- Carries the magnet ring of a frameless propulsion motor on its shaft. Distances run from the shaft's shoulder.
- Shaft: stainless, 45.08 mm diameter over 80 mm, against a 52 mm shoulder. Its key is 14 × 9 × 63 mm, centred at 40 mm.
- Magnet ring: 120 mm bore, 148 mm outside, 76 mm long. It must start at 4 mm to line up with the stator.
- Stator bore: 150 mm.
- Torque: 80 Nm rated, 120 Nm peak, at 900 rpm, both ways.
- Dry, sealed housing; the rotor may warm by 80 K.
- One per vehicle, six a year.

The hub fills the space between a 45 mm shaft and a 120 mm ring, so most of it is just distance. It is S355 steel all the same, about 6 kg, because it must grow with the magnet ring. It is turned from bar, 80 mm long, with a 4 mm flange at the shoulder end that sets the magnets' place. The flange is 132 mm across, well inside the stator.

Bored to 45.05 mm, the hub has 0.03 mm of interference on the shaft. That is enough, as steel yields less to a press fit than aluminium. The stainless shaft grows a little more than the hub, so 80 K adds about 0.014 mm, and the hub stays tight and centred. The key takes the torque: 120 / 0.0225 = 5.3 kN, about 31 MPa on its side. The keyway is broached right through.

The outside is 119.95 mm, which leaves a thin film for the adhesive. At peak torque the bond carries under 0.1 MPa.

Warmth is what rules out aluminium 6061, which would keep the hub to about 2 kg. Over 80 K it would outgrow a steel magnet ring by about 0.11 mm across, more than twice the 0.05 mm left for the film. That would stretch the ring with about 100 MPa, and sintered magnets crack at about 80 MPa. S355 grows with the ring.

CAD program (FreeCAD, mm):

```python
"""Rotor hub. The shaft's shoulder is at z = 44, and the hub runs from there to z = 124."""

import FreeCAD as App
import Part
from FreeCAD import Vector

EDGE = 0.5  # lead-in chamfer of turned pieces
ROTOR_ZS = (44, 124)
ROTOR_BORE = 120
HUB_BORE = 45  # nominal size, which also sets the key
HUB_EASE = 0.05  # the bore is this much wider, as a steel hub needs less interference
KEYS = {17: (5, 5, 3), 25: (8, 7, 4), 30: (8, 7, 4), 35: (10, 8, 5), 45: (14, 9, 5.5)}


def hub_keyway(shaft):
    """Width of a hub's keyway, and the distance of its roof from the axis."""
    width, height, depth = KEYS[shaft]
    return width, shaft / 2 - depth + height + 0.3


def broach(shape, shaft, length=400):
    width, roof = hub_keyway(shaft)
    return shape.cut(Part.makeBox(roof, width, length, Vector(0, -width / 2, -length / 2)))


def steps(z, *runs):
    """Points (radius, z) of cylinders that follow each other from z; a run is (diameter, z of its end)."""
    points = []
    for d, end in runs:
        points += [Vector(d / 2, 0, z), Vector(d / 2, 0, end)]
        z = end
    return points


def profile(outside, inside, edge=EDGE):
    """Half section of a turned piece, with its square outer corners chamfered. Both lists rise in z."""
    points = outside + inside[::-1]
    section = []
    for before, here, after in zip(points[-1:] + points, points, points[1:] + points[:1]):
        a, b = here - before, after - here
        shortest = min(a.Length, b.Length)
        a.normalize()
        b.normalize()
        if b.cross(a).y > 0.9 and shortest > 2.2 * edge:
            section += [here - a * edge, here + b * edge]
        else:
            section.append(here)
    return section


def half_section(points):
    return Part.Face(Part.makePolygon(points + points[:1]))


ROTOR_HUB = profile(
    steps(ROTOR_ZS[0], (ROTOR_BORE + 12, ROTOR_ZS[0] + 4), (ROTOR_BORE - 0.05, ROTOR_ZS[1])),
    steps(ROTOR_ZS[0], (HUB_BORE + HUB_EASE, ROTOR_ZS[1])),
)

part = half_section(ROTOR_HUB).revolve(Vector(0, 0, 0), Vector(0, 0, 1), 360)
part = broach(part, HUB_BORE)

result = part
Part.show(result)
```
